A levelling rod pulls on a robot's wrist through this pin. All depths are from the face of the wrist's boss that looks to the robot's middle, away from the rod; the boss is 70 mm thick. A bearing of 50 mm bore lies 18 to 58 mm deep, held by an M50 × 1.5 lock nut 12.9 mm thick. The last 12 mm of the boss hold a shaft seal for a diameter of 56 mm. After a gap of 4 mm comes the rod's eye, 56 mm thick with a 58 mm bore, in which the pin must sit fast. A cap over the boss leaves room up to 2 mm under the face. Grease enters under that cap and has to reach the middle of the bearing. The pull is up to 13 kN at the bearing's middle. Fitters must be able to draw the pin out. One robot has one, so 300 a year.

Bearing, seal and eye fix the three diameters, and they step down in the order in which the pin goes in: 58.09 mm in the eye, 56 under the seal, 50 in the bearing. The 0.09 mm of shrink holds it in the eye, and a 66 mm head stops it at the right depth.

Strength is not the issue. The pull acts 36 mm from the eye, so the bending stress is 13,000 × 36 / 17,200 = 27 MPa. I use tempered 42CrMo4 for a tough thread and seats that grind well.

The pin ends 4 mm under the boss's face, which leaves 2 mm to the cap. An 8 mm hole runs in from that end, and a 4 mm cross hole leaves it at 38 mm, the middle of the bearing. The head has an M20 thread, 30 mm deep, for a puller. It is turned, then its seats are ground.

The shrink sets the size of the puller's thread. It presses the iron eye, 92 mm across, onto the pin with 84 MPa over 52 mm of length, so at a friction of 0.12 the pin takes 84 × π × 58 × 52 × 0.12 = 95 kN to draw. An M10 screw of class 12.9 bears only 58 × 970 = 56 kN, so the thread is M20, whose screw bears 245 × 970 = 238 kN.

The part in build123d (millimetres):

```python
"""Lever pin."""

import math
from dataclasses import dataclass
from build123d import *

GAUGE_D = 10
PITCH = {3: 0.5, 4: 0.7, 5: 0.8, 6: 1, 8: 1.25, 10: 1.5, 12: 1.75, 16: 2, 20: 2.5, 24: 3}
CLEAR = {3: 3.4, 4: 4.5, 5: 5.5, 6: 6.6, 8: 9, 10: 11, 12: 13.5, 16: 17.5, 20: 22}
SLIP, PILOT_PLAY, PRESS = 0.05, 0.22, 0.06  # off a shaft, off the pilot of a cover, onto a shaft
SHRINK = 0.09  # onto the large shafts, which go in chilled
SNUG = 0.02
JOURNAL = 0.01  # onto the seat of its inner ring (k5)
MAIN_BEARING = (65, 100, 23)
MAIN_SEAL = (75, 90, 8)
LINK_BEARING = (50, 80, 20)
LINK_SEAL = (56, 72, 8)
LINK_SHIM = (73, 79.8, 1)  # peeled to set the preload
ROD_BEARING = (50, 80, 40)  # SL04 5010 PP
NEEDLE_BEARING = (40, 62, 22)  # NA 4908 2RS
EYE_BEARING = (40, 80, 28)  # BS2-2208-2RS
CRANK_BEARING, CRANK_FLOAT = (55, 100, 31), 2  # BS2-2211-2RS; its outer ring slides in the lower arm
EAR_T, EAR_LIP, EAR_GAP = 62, 17, 5  # ears of the elbow and the wrist
SHAFT_D, SHAFT_GRIP = 70, 70  # seat of their shafts in the upper arm
MAIN_CAP_D, MAIN_CAP_PCD, CAP_T = 140, 122, 8
EYE_W = 56
FORK_W = 148
FORK_BORE = 60
CAP_D, CAP_PCD = 112, 97
BOSS_W, BOSS_LIP, LINK_GAP = 90, 12, 4  # bosses of the levelling linkage
LEVER_BOSS_W = 70  # on the wrist's lever, whose cap passes beside the upper arm
ELBOW_Y, WRIST_Y = 95, 103  # half widths of the upper arm's ends
WRIST_SIDE = WRIST_Y + EAR_GAP + EAR_T
ELBOW_SIDE = ELBOW_Y + EAR_GAP + EAR_T
UPPER_ROD_Y = WRIST_SIDE + LINK_GAP + EYE_W / 2
TRIANGLE_Y = UPPER_ROD_Y + EYE_W / 2 + LINK_GAP + BOSS_W / 2
MODULE, GEAR_TEETH, PINION_TEETH, GEAR_W = 3, 80, 20, 26
TUBE_D, TUBE_BORE = 90, 80
HUB_LEFT = 135
CRADLE_T = 45
TRUNNION_CAP_D, TRUNNION_PCD = 156, 138
ROD_D = 40
ROD_EYE_L, PISTON_Z, PISTON_T = 138, -678, 20  # from the pin
SPRINGS = ((24, 214, 6.5), (18, 158, 9.5), (13, 114, 13.5))
SPRING_STEP = 4
FLANGE_D, FLANGE_T, FLANGE_PCD, FLANGE_PILOT, FLANGE_HUB_PCD = 200, 30, 160, 100, 72  # ISO 9409-1-160-11-M12
TOOL_DOWEL_D = 12  # it stands in the twelfth place of that circle
DECK_Z = -137
DECK_T = 15
DECK_Y = 395
HOOK_SHAFT_D = 25
HOOK_YS = (200, -100)
HOOK_T = 12
SIDE_T = 12
SIDE_PCD = 58
HOOK_BEARING = (20, 42, 12)  # 6004
POST_R = 104
POST_D = 14
MOUNT_H, HEAD_PLATE_Z, HEAD_PLATE_T, RING_Z, RING_D, RING_H = 40, -345, 10, -467, 246, 50
RING_POST_D = 13
RING_POST_ANGLE = 42
MOUNT_SOCKET = 26  # the depth of a post in its mount
TIE_ROD_D = 12
UNION_BORE = 184
UNION_H = 56
TORQUE_PIN_R = 108
UNION_SCREWS = (0, 180)


@dataclass(frozen=True)
class Motor:
    """Catalogue sizes of a flange-mounted servo motor."""

    square: float
    length: float
    spigot: float
    pcd: float
    screw: int
    shaft: float
    shaft_length: float
    flange: float
    key: tuple  # DIN 6885: its width, and its height over the shaft


MAIN_MOTOR = Motor(180, 245, 114.3, 200, 12, 32, 55, 20, (10, 3))
X, Y, Z = Vector(1, 0, 0), Vector(0, 1, 0), Vector(0, 0, 1)


def polar(radius, angle, z=0):
    return Vector(radius * math.cos(math.radians(angle)), radius * math.sin(math.radians(angle)), z)


def facing(at, up, turn=0):
    """The plane through a point that looks along up."""
    up = Vector(up)
    return Plane(Plane(at, x_dir=Y if abs(up.X) > 0.9 else X - up * up.X, z_dir=up).location * Rot(0, 0, turn))


def moved(plane, x=0, y=0, z=0):
    return Plane(plane.location * Pos(x, y, z))


def bolt_circle(plane, pcd, count, start=0):
    return [moved(plane, *polar(pcd / 2, start + 360 * k / count)) for k in range(count)]


def spun(profile, plane=Plane.XY):
    """A profile of points (r, z) or (r, z, fillet), revolved about a plane's z."""
    face = Face(Wire.make_polygon([(p[0], 0, p[1]) for p in profile]))
    for r, z, radius in (p for p in profile if len(p) == 3 and p[2]):
        face = face.fillet_2d(radius, [face.vertices().sort_by_distance((r, 0, z))[0]])
    return plane.location * Solid.revolve(face, 360, Axis.Z)


def stepped(outside, inside=(), start=0, lead=0.8):
    """The half section of a turned piece from steps (diameter, length) along z, with a lead-in on each outer corner whose step in diameter is over three leads."""

    def flank(steps, sense):
        points, z = [], start
        for k, (d, length) in enumerate(steps):
            r = d / 2
            free = [d > 0 and (not 0 <= j < len(steps) or sense * (d - steps[j][0]) > 3 * lead) for j in (k - 1, k + 1)]
            points += [(r - sense * lead, z), (r, z + lead)] if free[0] else [(r, z)]
            z += length
            points += [(r, z - lead), (r - sense * lead, z)] if free[1] else [(r, z)]
        return points

    return flank(outside, 1) + flank(inside or [(0, sum(length for _, length in outside))], -1)[::-1]


def turned(profile):
    with BuildPart() as piece:
        with BuildSketch(Plane.XZ):
            Polygon(*profile, align=None)
        revolve(axis=Axis.Z)
    return piece.part


@dataclass
class Seat:
    """A milled bore or recess; a fit is finished to H7 and has a lead-in."""

    name: str
    plane: Plane
    d: float
    depth: float
    fit: bool = True

    def solids(self):
        r = self.d / 2
        mouth = [(r + 1, 0), (r, -1)] if self.fit else [(r, 0)]
        return [spun([(0, 0), *mouth, (r, -self.depth), (0, -self.depth)], self.plane)]


@dataclass
class Drilled:
    """Plain holes, with the drill's point under their depth."""

    name: str
    planes: list
    d: float
    depth: float
    reamed: bool = False
    point: float = 140
    countersink: float = 0

    def solids(self):
        r = self.d / 2
        mouth = [(self.countersink / 2, 0), (r, r - self.countersink / 2)] if self.countersink else [(r, 0)]
        return [spun([(0, 0), *mouth, (r, -self.depth), (0, -self.depth - r / math.tan(math.radians(self.point / 2)))], p) for p in self.planes]


@dataclass
class Tapped:
    """Threaded holes, drilled three pitches deeper than they are tapped."""

    name: str
    planes: list
    d: int
    depth: float
    fine: float = 0
    countersink: float = 0

    @property
    def pitch(self):
        return self.fine or PITCH[self.d]

    def solids(self):
        r, core, floor = self.d / 2, (self.d - self.pitch) / 2, self.depth + 3 * self.pitch
        point = floor + core * math.tan(math.radians(20))
        mouth = [(self.countersink / 2, 0), (r, r - self.countersink / 2)] if self.countersink else [(r, 0)]
        return [spun([(0, 0), *mouth, (r, -self.depth), (core, -self.depth), (core, -floor), (0, -point)], p) for p in self.planes]


def machined(blank, features):
    with BuildPart() as piece:
        add(blank)
        for feature in features:
            add(feature.solids(), mode=Mode.SUBTRACT, clean=False)
    return piece.part


def main_cap_screws(face):
    return bolt_circle(face, MAIN_CAP_PCD, 4, 20)


def cap_screws(face):
    return bolt_circle(face, CAP_PCD, 4, 30)


def outside_of(seat, wall):
    return facing(seat.offset(-wall).origin, -seat.z_dir)


TUBE_FLANGE_D = 130
TUBE_PCD = 112
FOOT_GAP = (-38, 60)
BALANCER_PIN_PCD = 62
SHAFT_START = -EAR_T - EAR_GAP - SHAFT_GRIP
SHAFT_STEPS = [(SHAFT_D + SHRINK, SHAFT_GRIP), (MAIN_SEAL[0], EAR_GAP + EAR_LIP - 1), (MAIN_BEARING[0], 40)]  # 1 mm is left to preload the bearing
SHAFT_END = SHAFT_START + sum(length for _, length in SHAFT_STEPS)
LINK_BEARING_Z, LINK_SEAT_L = BOSS_LIP - BOSS_W, 74
LINK_NUT_Z = LINK_BEARING_Z + 3 * LINK_BEARING[2]
LINK_PIN_END, LINK_PIN_OUT = LINK_BEARING_Z + LINK_SEAT_L, LINK_GAP + EYE_W + 12  # its threaded end, and its length outside the boss
CAP_PILOT, MAIN_CAP_PILOT = -LINK_NUT_Z - LINK_SHIM[2], 4
TRIANGLE_REACH = TRIANGLE_Y + BOSS_W / 2 - ELBOW_SIDE
FORK_PIN_END = -50
BALANCER_PIN_L = HUB_LEFT - FOOT_GAP[1] - 1
BUSH_FLANGE_T = 2
RING_POST_L = HEAD_PLATE_Z + HEAD_PLATE_T + BUSH_FLANGE_T - RING_Z
ROD_TAIL, ROD_SHOULDER = PISTON_Z - PISTON_T - 30, PISTON_Z + len(SPRINGS) * SPRING_STEP
POST_L = DECK_Z - MOUNT_H + MOUNT_SOCKET - HEAD_PLATE_Z - HEAD_PLATE_T


def link_pin_profile(boss_w):
    """Head, seat in the rod's eye, land for the seal, and seat for the bearings and their nut."""
    steps = [(34, 6), (66, 6), (LINK_SEAL[0] + 2 + SHRINK, EYE_W), (LINK_SEAL[0], LINK_GAP + BOSS_LIP), (LINK_BEARING[0], boss_w - BOSS_LIP + LINK_PIN_END)]
    return stepped(steps, start=-boss_w - LINK_PIN_OUT)


PROFILES = {
    "Pivot shaft": stepped(SHAFT_STEPS, start=SHAFT_START),
    "Elbow shaft": stepped([*SHAFT_STEPS, (LINK_SEAL[0], TRIANGLE_REACH + LINK_BEARING_Z - SHAFT_END), (LINK_BEARING[0], LINK_SEAT_L)], start=SHAFT_START),
    "Pivot cap": stepped([(MAIN_BEARING[1] - PILOT_PLAY, MAIN_CAP_PILOT), (MAIN_CAP_D, CAP_T)], start=-MAIN_CAP_PILOT),
    "Elbow ring": stepped([(MAIN_BEARING[1] - PILOT_PLAY, MAIN_CAP_PILOT), (MAIN_CAP_D, CAP_T)], [(60, 3), (LINK_SEAL[1], CAP_T + 1)], -MAIN_CAP_PILOT),
    "Link pin": link_pin_profile(BOSS_W),
    "Lever pin": link_pin_profile(LEVER_BOSS_W),

    "Link spacer": stepped([(58, LINK_BEARING[2])], [(LINK_BEARING[0] + 0.2, LINK_BEARING[2])], LINK_BEARING_Z + LINK_BEARING[2]),
    "Link cap": stepped([(LINK_BEARING[1] - PILOT_PLAY, CAP_PILOT), (CAP_D, CAP_T)], start=-CAP_PILOT, lead=0.5),
    "Fork pin": stepped([(ROD_BEARING[0], ROD_BEARING[2] / 2 - FORK_PIN_END), (FORK_BORE - SLIP, (FORK_W - ROD_BEARING[2]) / 2), (CAP_D, CAP_T)], start=FORK_PIN_END),
    "Fork sleeve": stepped([(FORK_BORE - SLIP, (FORK_W - ROD_BEARING[2]) / 2)],
                           [(CLEAR[12], FORK_W / 2 + FORK_PIN_END - 2), (ROD_BEARING[0] + SLIP, 2 - FORK_PIN_END - ROD_BEARING[2] / 2)], -FORK_W / 2, 0.5),
    "Eye ring": stepped([(ROD_BEARING[1] - SNUG + SHRINK, 8)], [(72, 8)], ROD_BEARING[2] / 2),
    "Crank journal": stepped([(SHAFT_D + SHRINK, 38), (76, EAR_GAP), (64, CRANK_FLOAT), (CRANK_BEARING[0] + 2 * JOURNAL, CRANK_BEARING[2])], start=-38),
    "Trunnion pin": stepped([(NEEDLE_BEARING[0] + JOURNAL, NEEDLE_BEARING[2]), (48, 2), (FORK_BORE - SLIP, CRADLE_T), (TRUNNION_CAP_D, CAP_T), (122, 5)],
                            start=-CRADLE_T - 2 - NEEDLE_BEARING[2]),
    "Balancer pin": stepped([(EYE_BEARING[0] - 0.02, BALANCER_PIN_L), (80, CAP_T)], start=-BALANCER_PIN_L),
    "Balancer rod": stepped([(24, ROD_SHOULDER - ROD_TAIL), (ROD_D - SLIP, -ROD_EYE_L - ROD_SHOULDER), (19, 7), (24, 25)], start=ROD_TAIL, lead=1),
    "Balancer piston": stepped([(SPRINGS[0][1] + 1, PISTON_T), *[(outside - 2 * wire - 2, SPRING_STEP) for wire, outside, _ in SPRINGS]],
                               [(24.2, ROD_SHOULDER - PISTON_Z + PISTON_T)], PISTON_Z - PISTON_T),
    "Guide tube": stepped([(TUBE_D - SLIP, 14), (TUBE_FLANGE_D, 8), (TUBE_D, 272)], [(TUBE_BORE, 294)], -14, 1),
    "Centre gear": stepped([(MODULE * (GEAR_TEETH + 2), GEAR_W)], [(110, 14), (190, GEAR_W - 14)]),
    "Waist pinion": stepped([(MODULE * (PINION_TEETH + 2), GEAR_W + 2), (50, 12)], [(MAIN_MOTOR.shaft - PRESS / 2, GEAR_W + 14)]),
    "Tool flange": stepped([(FLANGE_D, 22), (128, FLANGE_T - 22)], [(FLANGE_PILOT, 8), (92, 11), (50, FLANGE_T - 19)]),
    "Gripper adapter": stepped([(FLANGE_D, -DECK_Z - DECK_T - UNION_H), (UNION_BORE - SLIP, UNION_H), (FLANGE_PILOT - SLIP, 6)], [(80, 6 - DECK_Z - DECK_T)], DECK_Z + DECK_T),
    "Bearing flange": stepped([(76, 16)], [(HOOK_BEARING[1] - SNUG, HOOK_BEARING[2]), (36, 16 - HOOK_BEARING[2])]),
    "Head mount": stepped([(30, MOUNT_H)]),
    "Upper post": stepped([(POST_D, POST_L)], lead=0.4),
    "Hook tie rod": stepped([(TIE_ROD_D, HOOK_YS[0] - HOOK_YS[1] + 2 * HOOK_T)], start=-HOOK_YS[0] - HOOK_T),
    "Lower post": stepped([(8, 16.5), (6, 2.5), (RING_POST_D, RING_POST_L)], start=-19, lead=0.6),
    "Centring ring": [(108, -RING_H), (RING_D / 2 - 1, -RING_H), (RING_D / 2, 1 - RING_H), (RING_D / 2, -1), (RING_D / 2 - 1, 0), (89, 0), (88, -1), (88, -28)],
}


def cap_holes(screws, d=6):
    return Drilled("screw holes", screws, CLEAR[d], CAP_T + 1)


def jacking_holes(face, pcd):
    return Tapped("jacking holes", bolt_circle(face, pcd, 2, 80), 5, CAP_T + 2)


def puller_thread(boss_w):
    return Tapped("puller thread", [facing((0, 0, -boss_w - LINK_PIN_OUT), -Z)], 20, 30)  # the shrink holds with 95 kN


def pin_grease_holes(top, level, d):
    """From a pin's end to the middle of its bearing."""
    return [Drilled("grease way", [Plane.XY.offset(top)], 8, top - level + 3, point=118),
            Drilled("cross way", [facing((d / 2 + 0.1, 0, level), X)], 4, d / 2, point=118)]


def pin_grease_way(top, level, d):
    """The same, from a nipple in the pin's head."""
    return [Tapped("grease nipple", [Plane.XY.offset(top)], 10, 10), *pin_grease_holes(top, level, d)]


def radial(d, angle, z):
    return facing(polar(d / 2, angle, z), polar(1, angle))


CAP_FACE = Plane.XY.offset(CAP_T)
LINK_NIPPLE = moved(CAP_FACE, 0, -31)
FLANGE_GAUGE = radial(FLANGE_D, 180 - math.degrees(math.asin(GAUGE_D / TORQUE_PIN_R)), 11)  # at axis 4 = 0 a pin in it lies on the torque pin
TOOL_FACE = facing((0, 0, 0), -Z)
RING_POSTS = bolt_circle(Plane.XY, 2 * POST_R, 3, RING_POST_ANGLE)
TOOL_DOWEL, TOOL_THREADS = polar(FLANGE_PCD / 2, 0), bolt_circle(TOOL_FACE, FLANGE_PCD, 12)[1:]
HOLES = {
    "Pivot cap": [Seat("rod room", TOOL_FACE.offset(MAIN_CAP_PILOT), 56, MAIN_CAP_PILOT, fit=False),  # for the balancer's rod and nut at dead centre
                  cap_holes([outside_of(seat, CAP_T) for seat in main_cap_screws(CAP_FACE)]), Tapped("grease nipple", [CAP_FACE], 6, CAP_T + 7)],
    "Elbow ring": [cap_holes(main_cap_screws(CAP_FACE))],
    "Link cap": [Seat("nut room", TOOL_FACE.offset(CAP_PILOT), LINK_SHIM[0], CAP_PILOT - 2, fit=False), cap_holes(cap_screws(CAP_FACE)),
                 Tapped("grease nipple", [LINK_NIPPLE], 6, CAP_T + 5), jacking_holes(CAP_FACE, CAP_PCD)],
    "Link pin": [puller_thread(BOSS_W)],
    "Lever pin": [puller_thread(LEVER_BOSS_W), *pin_grease_holes(LINK_PIN_END, LINK_NUT_Z - ROD_BEARING[2] / 2, ROD_BEARING[0])],
    "Fork pin": [cap_holes(cap_screws(CAP_FACE.offset(FORK_W / 2))), jacking_holes(CAP_FACE.offset(FORK_W / 2), CAP_PCD),
                 *pin_grease_way(CAP_T + FORK_W / 2, 0, ROD_BEARING[0]),
                 Tapped("sleeve screw", [facing((0, 0, FORK_PIN_END), -Z)], 12, 24)],
    "Trunnion pin": [cap_holes(bolt_circle(CAP_FACE, TRUNNION_PCD, 4, 45), 8), jacking_holes(CAP_FACE, TRUNNION_PCD),
                     *pin_grease_way(CAP_T + 5, -CRADLE_T - 2 - NEEDLE_BEARING[2] / 2, NEEDLE_BEARING[0])],
    "Balancer pin": [cap_holes(bolt_circle(CAP_FACE, BALANCER_PIN_PCD, 2), 8)],
    "Guide tube": [Drilled("screw holes", bolt_circle(TOOL_FACE, TUBE_PCD, 4, 45), CLEAR[6], 9)],
    "Centre gear": [Drilled("screw holes", bolt_circle(Plane.XY.offset(14), 146, 6), CLEAR[8], 15)],
    "Tool flange": [Drilled("carrier screws", bolt_circle(TOOL_FACE.offset(-19), FLANGE_HUB_PCD, 10), CLEAR[10], 12),
                    Drilled("dowel", [moved(TOOL_FACE, *TOOL_DOWEL)], TOOL_DOWEL_D, 13, reamed=True),
                    Tapped("tool screws", TOOL_THREADS, 12, 26),
                    Drilled("gauge pin", [FLANGE_GAUGE], GAUGE_D, 10, reamed=True, point=118)],
    "Gripper adapter": [Drilled("dowel", [moved(Plane.XY, *TOOL_DOWEL)], TOOL_DOWEL_D + 0.1, 14, reamed=True, point=118),
                        Drilled("screw holes", bolt_circle(Plane.XY, FLANGE_PCD, 6, 30), CLEAR[12], 1 - DECK_Z - DECK_T),
                        Tapped("rotor screws", [radial(UNION_BORE, angle, 10 - UNION_H) for angle in UNION_SCREWS], 6, 15)],
    "Bearing flange": [Drilled("screw holes", bolt_circle(Plane.XY.offset(16), SIDE_PCD, 2, 90), CLEAR[6], 17)],
    "Head mount": [Seat("socket", TOOL_FACE, POST_D + SLIP, MOUNT_SOCKET), Drilled("screw hole", [TOOL_FACE.offset(-MOUNT_SOCKET)], CLEAR[8], MOUNT_H - MOUNT_SOCKET + 1)],
    "Upper post": [Tapped("plate screw", [TOOL_FACE], 8, 18), Tapped("deck screw", [Plane.XY.offset(POST_L)], 8, 18)],
    "Lower post": [Tapped("stop screw", [Plane.XY.offset(RING_POST_L)], 8, 16)],
    "Centring ring": [Tapped("posts", RING_POSTS, 8, 21)],
}
HOOK_SHAFT_HALF = DECK_Y + SIDE_T
HOOK_JOURNAL = (HOOK_BEARING[0] + JOURNAL, 20)
PROFILES["Hook shaft"] = stepped([HOOK_JOURNAL, (HOOK_SHAFT_D, 2 * HOOK_SHAFT_HALF), HOOK_JOURNAL], start=-HOOK_SHAFT_HALF - 20)


def point(where, at=(0, 0, 0)):
    return [round(v, 4) for v in (where * Pos(Vector(at))).position]


name = "Lever pin"

result = machined(turned(PROFILES[name]), HOLES.get(name, []))
```
